- This upright holds a stepper motor at one end of an indoor linear stage and takes the screw's whole thrust: 375 N, both ways.
- Datum: screw axis, in the motor's face.
- Motor: 35 mm square, pilot 21.96 mm × 8 mm long, hub 9.3 mm reaching 11.5 mm. Four M3 threads on a 26 mm square; other screws fill them up to 4.6 mm from the face.
- Base: 27 mm below the axis. Two M4 screws come up 7 mm, 13 mm either side of centre and 7 mm from the motor face.
- Rail: 15 × 10 mm, on the base under the axis. The bracket must find its sideways place from it.
- Sensor on one side: two M2.5 × 10 screws through 6.6 mm, 4 mm above and below the axis, 6 mm from the motor face.
- Moving screw heads come within 15 mm of the motor face.
- 2,000 a year.

The moving heads allow 15 mm, and the motor's hub needs 11.5. I make the plate 14 mm thick, 35 mm wide and 44.5 mm high, milled from 6061-T6 and anodised.

The motor face, the 22 mm bore, the window and the foot are cut in one set-up, so the motor face is square to the foot and to the window's sides. A window 15.04 mm wide fits over the rail and places the axis sideways. It is 10.2 mm high, so the foot and not the rail sets the height. Round reliefs clear its upper corners. The window's 0.04 mm of play over 14 mm still lets the bracket turn by 0.3 mm in 100 mm, so the two M4 screws are tightened only once the screw, held at its far end, has squared the bracket to the rail.

The window leaves two legs, 20 mm wide in all. At the foot, 375 × 27 = 10.1 N m on a 14 mm depth gives about 16 MPa.

Counterbores 5.4 mm deep leave 8.6 mm under the motor screws' heads. M3 × 12 screws then enter the motor by 3.4 mm and stop 1.2 mm short of the screws already there. The sensor's M2.5 threads are 4.7 mm deep for 3.4 mm of screw.

CAD program (build123d, mm):

```python
"""Motor bracket. Origin on the screw's axis in the motor face; the plate lies toward -z, its foot toward -y."""

from math import radians, tan
from build123d import *

AXIS_Z = 35
PITCH = {2: 0.4, 2.5: 0.45, 3: 0.5, 4: 0.7}
CLEAR = {2: 2.4, 2.5: 2.9, 3: 3.4, 4: 4.5}
COUNTERBORE = {3: 6, 4: 7.5}
DRILL_POINT = 118
EDGE = 0.3
WIDTH = 35
BASE_T = 8
HOLE_ROWS = 26
RAIL_W, RAIL_H = 15, 10
UPRIGHT_H = AXIS_Z - BASE_T
WINDOW_W, WINDOW_H, RELIEF_D = RAIL_W + 0.04, RAIL_H + 0.2, 2.5
BRACKET_T, BRACKET_R = 14, 1.5
BRACKET_THREAD = 8.2
MOTOR_SCREW_SINK = 5.4          # the tips stay 1.2 off the screws already in the motor, of which tolerances may take 0.9
MOTOR_W = 35
MOTOR_HOLES = 26
PILOT_D = 22
SENSOR_HOLES = 8
SENSOR_Y = 6
SENSOR_THREAD = 4.7
BRACKET_FOOT_Y = BRACKET_T / 2
ROWS = (-HOLE_ROWS / 2, HOLE_ROWS / 2)


def corners(across, along):
    return [(i * across / 2, j * along / 2) for i, j in ((-1, -1), (1, -1), (1, 1), (-1, 1))]


MOTOR_POINTS = corners(MOTOR_HOLES, MOTOR_HOLES)


def revolved(profile):
    """A solid of revolution about z from (radius, z) points."""
    with BuildPart() as body:
        with BuildSketch(Plane.XZ):
            with BuildLine():
                Polyline(*profile, close=True)
            make_face()
        revolve(axis=Axis.Z)
    return body.part


def point_length(d):
    return d / 2 / tan(radians(DRILL_POINT / 2))


def drill_depth(size, thread):
    return round(thread + 1.5 * PITCH[size] + 0.1, 1)


def tapped_hole(size, thread):
    """A blind tapped hole that goes from z = 0 toward -z."""
    core, deep = size - PITCH[size], drill_depth(size, thread)
    return revolved([(0, 0), (size / 2, 0), (size / 2, -thread), (core / 2, -thread), (core / 2, -deep), (0, -deep - point_length(core))])


def seat(d, deep, lead_in=EDGE):
    """A flat-bottomed bore with a lead-in, from z = 0 toward -z."""
    return revolved([(0, 0), (d / 2 + lead_in, 0), (d / 2, -lead_in), (d / 2, -deep), (0, -deep)])


def at(origin, normal):
    return Plane(origin=origin, z_dir=normal).location


def rail_window():
    """The window that locates the bracket on the rail."""
    with BuildSketch() as window:
        with Locations((0, -UPRIGHT_H)):
            Rectangle(WINDOW_W, WINDOW_H, align=(Align.CENTER, Align.MIN))
            Trapezoid(WINDOW_W + 2 * EDGE, EDGE, 45, align=(Align.CENTER, Align.MIN))
        with Locations((0, WINDOW_H - UPRIGHT_H)), GridLocations(WINDOW_W, 1, 2, 1):
            Circle(RELIEF_D / 2)
    return window.sketch


def bracket_outline():
    with BuildSketch() as outline:
        with Locations((0, -UPRIGHT_H)):
            Rectangle(WIDTH, UPRIGHT_H + MOTOR_W / 2, align=(Align.CENTER, Align.MIN))
        fillet(outline.vertices().group_by(Axis.Y)[-1], BRACKET_R)
    return outline.sketch


with BuildPart() as bracket:
    extrude(bracket_outline(), amount=-BRACKET_T)
    chamfer(bracket.edges().group_by(Axis.Z)[0] + bracket.edges().group_by(Axis.Z)[-1], EDGE)
    extrude(rail_window(), amount=-BRACKET_T, mode=Mode.SUBTRACT)
    add(seat(PILOT_D, BRACKET_T), mode=Mode.SUBTRACT)
    with Locations(*[at((x, y, -BRACKET_T), (0, 0, -1)) for x, y in MOTOR_POINTS]):
        CounterBoreHole(CLEAR[3] / 2, COUNTERBORE[3] / 2, MOTOR_SCREW_SINK)
    with Locations(*[at((x, -UPRIGHT_H, -BRACKET_FOOT_Y), (0, -1, 0)) for x in ROWS]):
        add(tapped_hole(4, BRACKET_THREAD), mode=Mode.SUBTRACT)
    with Locations(*[at((-WIDTH / 2, side * SENSOR_HOLES / 2, -SENSOR_Y), (-1, 0, 0)) for side in (-1, 1)]):
        add(tapped_hole(2.5, SENSOR_THREAD), mode=Mode.SUBTRACT)

result = bracket.part
```
